In the middle of a water nozzle of 76 mm bore, a deflector must be held 219 mm in front of a vaned support, whose hub is 26 mm across, 20 mm thick and threaded M12 right through. Water flows past at 80 L/s and pushes the deflector forward, with 5.4 kN at the most if 12 bar acts on the whole bore. The deflector slides over the holder's front end, will be bored to suit it, and is drawn on by an M10 screw from the front; 60 nozzles a year are built, and fire water may be dirty or salty.

A round bar in tension disturbs the flow least, so the holder is turned from 316 stainless bar, which needs no coating in dirty water. Salty water pits 304, first in the crevices round the threads, so the bar is 316, and the nozzle must be flushed with fresh water after such use. It is 239 mm long: a 20 mm shank of 219 mm, and a 20 mm end for the hub.

That end has an M12 thread and, next to the shank, a 9.4 mm undercut, so the shoulder seats squarely on the hub's face and sets the deflector's distance. The undercut is the weakest section: 5.4 kN on 69 mm² is 78 MPa, well below the steel's yield.

Sideways, the undercut is too weak by itself: 100 N at the front end would bend it by 269 MPa, so the shoulder must stay clamped, and soft bar with a yield of 190 MPa can't be tightened enough for that. So the 316 bar is cold-drawn to a yield of 450 MPa, and the front end has two flats, 17 mm across and 15 mm long, to tighten it by; the deflector's bore then covers them. Clamping with 20 kN, at about 50 N m, puts 288 MPa on the undercut, or about 390 MPa with the twist of tightening. The shoulder then stays shut up to 220 N sideways; how hard the jet really shakes it is still to be measured.

The shank is thicker than tension needs because the jet also shakes it sideways. Carried on at 12 mm, it would be 7.7 times as flexible. At 20 mm it still blocks only 7 % of the bore and stays inside the 26 mm hub. The front end is tapped M10, 19 mm deep.

CAD program (build123d, mm):

```python
"""Stem, of 316 stainless bar, cold-drawn to a yield of 450 MPa. z runs forward along the nozzle, and the hub's front face lies at z = 205."""

import math
from build123d import *

PITCH = {3: 0.5, 4: 0.7, 5: 0.8, 6: 1.0, 8: 1.25, 10: 1.5, 12: 1.75, 16: 2.0, 20: 2.5}  # ISO 261 coarse
SOCKET_L = 28
OUTLET = 212
SPIDER_T = 20
STEM_D = 20
STEM_END = 424
STEM_FLATS, STEM_FLATS_L = 17, 15
X, Y, Z = Vector(1, 0, 0), Vector(0, 1, 0), Vector(0, 0, 1)
DRILLED = []  # the drilled holes of a piece


def at(x=0, y=0, z=0, axis=Z, across=None):
    """A place whose own z lies along axis, and whose own x along across."""
    return Location(Plane((x, y, z), across or (Y if abs(Vector(axis).X) > 0.9 else X), axis))


def outline(points, plane=Plane.XY):
    """A sketch through the corners (u, v); (u, v, r) is rounded by r, and (u, v, -c) is chamfered by c."""
    if sum(a[0] * b[1] - a[1] * b[0] for a, b in zip(points, [*points[1:], points[0]])) < 0:
        points = points[::-1]
    spots, runs = [Vector(*p[:2]) for p in points], []
    for k, (p, corner) in enumerate(zip(points, spots)):
        back, on = (spots[k - 1] - corner).normalized(), (spots[(k + 1) % len(spots)] - corner).normalized()
        size, half_angle = (p[2] if len(p) > 2 else 0), math.radians(back.get_angle(on)) / 2
        cut = size / math.tan(half_angle) if size > 0 else -size
        middle = [corner + (back + on).normalized() * size * (1 / math.sin(half_angle) - 1)] if size > 0 else []
        runs.append([corner + back * cut, *middle, corner + on * cut])
    edges = []
    for run, following in zip(runs, [*runs[1:], runs[0]]):
        edges += [Edge.make_three_point_arc(*run)] if len(run) == 3 else [Edge.make_line(*run)] if (run[0] - run[1]).length > 1e-6 else []
        edges += [Edge.make_line(run[-1], following[0])] if (run[-1] - following[0]).length > 1e-6 else []
    return plane * Face(Wire(edges))


def half(points):
    """The half section (radius, z) of a round piece."""
    return outline(points, Plane.XZ)


def drill(places, d, depth, blind=False, sink=0, tap=0):
    """Holes down from places. blind: with a drill's point of 118 degrees; sink: a 90 degree countersink of that diameter; tap: a thread of that pitch."""
    core, deep = d - tap, depth + 3 * tap
    mouth = [(sink / 2, 1), (sink / 2, 0), (d / 2, (d - sink) / 2)] if sink else [(d / 2, 1)]
    floor = [(d / 2, -depth), *([(core / 2, -depth), (core / 2, -deep)] if tap else []), (0, -deep - 0.3 * core)] if blind else [(d / 2, -depth - 1), (0, -depth - 1)]
    tool = Solid.revolve(half([(0, 1), *mouth, *floor]), 360, Axis.Z)
    add([place * tool for place in places], mode=Mode.SUBTRACT)
    DRILLED.extend(dict(place=place, d=d, depth=depth, blind=blind, sink=sink, tap=tap) for place in places)


def tap(places, d, depth, blind=True, pitch=None):
    drill(places, d, depth, blind, tap=pitch or PITCH[d])


NOZZLE_START = OUTLET - SOCKET_L + 1
STEM_Z = NOZZLE_START + SPIDER_T

with BuildPart() as stem:
    revolve(half([(0, NOZZLE_START), (6, NOZZLE_START, -1.2), (6, STEM_Z - 4), (4.7, STEM_Z - 4), (4.7, STEM_Z), (STEM_D / 2, STEM_Z, -0.5), (STEM_D / 2, STEM_END, -1), (0, STEM_END)]), Axis.Z)
    tap([at(z=STEM_END)], 10, 19)
    for s in (1, -1):  # flats to tighten it by, which the deflector's bore covers
        extrude(outline([(s * STEM_FLATS / 2, -STEM_D), (s * STEM_D, -STEM_D), (s * STEM_D, STEM_D), (s * STEM_FLATS / 2, STEM_D)], Plane.XY.offset(STEM_END - STEM_FLATS_L)), STEM_FLATS_L, mode=Mode.SUBTRACT)

result = stem.part
```
